Each wheel unit of a patrol robot is bolted down on two seats, one ahead of its steering axis and one behind. This part is one seat. It must also fix the wheel's position, although the frame under it is welded.

From the steering axis:
- The frame member is a square steel tube, 25.4 mm, its corners rounded to 2.5 mm, running crosswise with its middle 75 mm away. The seat goes on its top.
- The unit's flat underside has two M6 bolts 56 mm from the axis, 18 mm outboard and 70 mm inboard. They come from below, with heads 10.2 mm across.
- Between them, 26 mm inboard, a 4 mm dowel stands 3 mm out of the unit.
- A round flange of 38 mm radius hangs below the unit's underside.
- Worst load at one bolt: 460 N, up or down.

480 a year; outdoors.

The bolts have to pass beside the tube, so the seat is a plate that overhangs it. I cut it by laser from 4.76 mm S235 and weld it along the tube.

It is 112 x 34 mm. About 16 mm of the width lies on the tube and 18 mm reaches toward the steering axis, ending 6 mm short of the round flange. The bolt line is 6.3 mm from the tube's face, so the heads clear it by 1.2 mm. That leaves no room for a fillet under the overhang, where even a 3 mm one would foul the heads by 1.8 mm: for 8 mm either side of each bolt, the weld there only fills the tube's rounded corner and is dressed flush with its face. That short overhang keeps bending low: 460 N x 6.3 mm on a strip 23 mm wide, or 87 mm³, is 33 MPa.

The bolt holes are 6.6 mm and only clamp. Position comes from the dowel's 4.1 mm hole between them, which is drilled in a jig on the finished frame, because a hole cut earlier would move with the weld. The plate is the same left and right of that hole, so it fits every seat.

The part in CadQuery (millimetres):

```python
"""Module pad."""

import cadquery as cq

PLATE = 4.76
SPACER_Y = 56
SPACER_AT = [(x, y) for x in (18, -70) for y in (-SPACER_Y, SPACER_Y)]
MODULE_DOWELS = [(-26, y) for y in (-SPACER_Y, SPACER_Y)]
PAD, PAD_AT = (112, 34, 4), (-26, 61)


on_pad = lambda spots: [(x - PAD_AT[0], y - PAD_AT[1]) for x, y in spots if y > 0]
PAD_SEATS = {4.1: on_pad(MODULE_DOWELS)}


def make_module_pad():
    """All eight of a robot's seats are clamped to one flat jig for welding; the dowels' holes are drilled afterward, and set the wheels' track.

    The origin is the middle of the underside, 26 inboard of the steering axis and 61 ahead of it or behind; y points away from that axis, and z up.
    """
    width, length, r = PAD
    pad = cq.Workplane("XY").box(width, length, PLATE, centered=(True, True, False)).edges("|Z").fillet(r)
    for d, spots in {6.6: on_pad(SPACER_AT), **PAD_SEATS}.items():
        pad = pad.faces(">Z").workplane(origin=(0, 0, 0)).pushPoints(spots).hole(d)
    return pad


result = make_module_pad()
```
